Design the closed end cap of a slow, sealed shaft drive (IP67, outdoors). It carries the end bearing and an angle sensor. Depths are measured inwards from the face on which it seats.

- It enters a 52 mm bore in a wall that may be only 8 mm thick. Its rim must fit a 72 mm recess. Four M4 screws sit on a 61 mm circle; in the 8 mm wall their threads run right through.
- Bearing 6004 (42 mm outside, 12 wide) lies from 18 to 30 mm. The shaft fixes it endways. Radial load: 2.1 kN.
- The shaft's tip, with a magnet, ends at 12 mm.
- The sensor board is 36 mm across and 1.6 thick, with two M3 screws 26 mm apart. Its face must lie about 3.4 mm from the magnet.
- The board's flat lead must get back into the housing, and must not be cut when the cap is pushed in.
- Two per machine, 600 a year.

Bearing, sensor and bore must share one axis, so the cap is turned from 6061-T6, with spigot and bearing seat cut in one chucking.

The spigot is 30 mm long. In an 8 mm wall the bearing overhangs, and 2.1 kN × 20 mm gives 42 N m. The 70 mm flange takes that: the two far screws are 57 mm from the opposite rim and carry about 350 N each.

The bearing's seat starts at 17.5 mm. That leaves 0.5 mm behind the ring, so the cap never pinches a bearing that the shaft already locates. The floor at 7 mm puts the board's face 3.4 mm from the magnet. With the flange it is 12 mm thick, enough for blind M3 threads.

An O-ring of 2 mm cord in a 48.8 mm groove is squeezed to 1.6 mm. The M4 screws lie outside it, so water could follow their threads through the thin wall; they go in with thread sealant. The lead leaves through an 8 mm side window and lies in a groove 5 wide and 2 deep, below the spigot's surface, while the cap slides home.

CAD program (FreeCAD, mm):

```python
"""Sensor cap."""

import math
import FreeCAD as App
import Part
from FreeCAD import Vector

PITCH = {3: 0.5, 4: 0.7, 5: 0.8, 6: 1, 8: 1.25, 10: 1.5, 12: 1.5, 16: 1.5, 20: 1.5, 25: 1.5}
CLEAR = {3: 3.4, 4: 4.5, 5: 5.5, 6: 6.6, 8: 9, 10: 11}
THREAD = dict(cover=8.2, lantern=10.8, hub=20, board=5.4, arm=14, hood=12.6, motor=11.5, end=7, collar=12, lid=9.6, stop=10, plate=7)  # depths of blind threads
B6004 = (20, 42, 12)
LEAD = 0.5  # lead-in chamfer
Y, Z = Vector(0, 1, 0), Vector(0, 0, 1)


def polar(radius, angle):
    return radius * math.cos(math.radians(angle)), radius * math.sin(math.radians(angle))


BORE_D = 52  # the bore that the spigot enters
CAP_FLANGE, CAP_L, CAP_BEARING, CAP_ROOM, CAP_FLOOR = (70, 5), 30, 18, 38, 7
CAP_WINDOW, CAP_WINDOW_Z, CAP_WAY = 8, 12.5, (5, 2)  # the lead leaves by the window, and lies in the way while the cap is pushed in
CAP_GROOVE = (48.8, 2.5, 2.65)  # for O-ring 48 x 2
CAP_RING = [polar(30.5, a) for a in range(45, 360, 90)]
ANGLE_PCB_HOLES = [(13, 0), (-13, 0)]


def turned(*profile):
    points = [Vector(x, 0, z) for x, z in profile]
    face = Part.Face(Part.makePolygon(points + points[:1]))
    return face.revolve(Vector(0, 0, 0), Z, 360)


def tap_drill(d):
    return round(d - PITCH[d] + 0.001, 1)


def drill_depth(d, thread):
    return round(thread + 1.5 * PITCH[d] + 0.3, 1)


def hole(d, depth, at, normal=Z):
    return Part.makeCylinder(d / 2, depth + 2, at - normal * depth, normal)


def tapped(d, thread):
    """A blind thread, with the drill's run-out under it."""
    core, depth = tap_drill(d) / 2, drill_depth(d, thread)
    return turned((0, 2), (d / 2, 2), (d / 2, -thread), (core, -thread), (core, -depth), (0, -depth - 0.6 * core))


(rim, thick), (groove, start, width), r, floor = CAP_FLANGE, CAP_GROOVE, BORE_D / 2 - 0.015, CAP_BEARING - 0.5
cap = turned((0, -thick), (rim / 2 - 1, -thick), (rim / 2, 1 - thick), (rim / 2, -LEAD), (rim / 2 - LEAD, 0), (r, 0), (r, start), (groove / 2, start), (groove / 2, start + width), (r, start + width),
             (r, CAP_L - 1), (r - 1, CAP_L), (B6004[1] / 2 + LEAD, CAP_L), (B6004[1] / 2, CAP_L - LEAD), (B6004[1] / 2, floor), (CAP_ROOM / 2, floor), (CAP_ROOM / 2, CAP_FLOOR), (0, CAP_FLOOR))

tools = [hole(CLEAR[4], thick + 1, Vector(x, y, 0)) for x, y in CAP_RING]
tools += [tapped(3, THREAD["board"]).translated(Vector(x, y, CAP_FLOOR)) for x, y in ANGLE_PCB_HOLES]
tools.append(hole(CAP_WINDOW, (BORE_D - CAP_ROOM) / 2 + 1, Vector(0, BORE_D / 2, CAP_WINDOW_Z), Y))
# the way runs from the middle of the window out through the end of the spigot
tools.append(Part.makeBox(CAP_WAY[0], CAP_WAY[1] + 1, CAP_L, Vector(-CAP_WAY[0] / 2, BORE_D / 2 - CAP_WAY[1], CAP_WINDOW_Z)))
for tool in tools:
    cap = cap.cut(tool)

result = cap
Part.show(result)
```
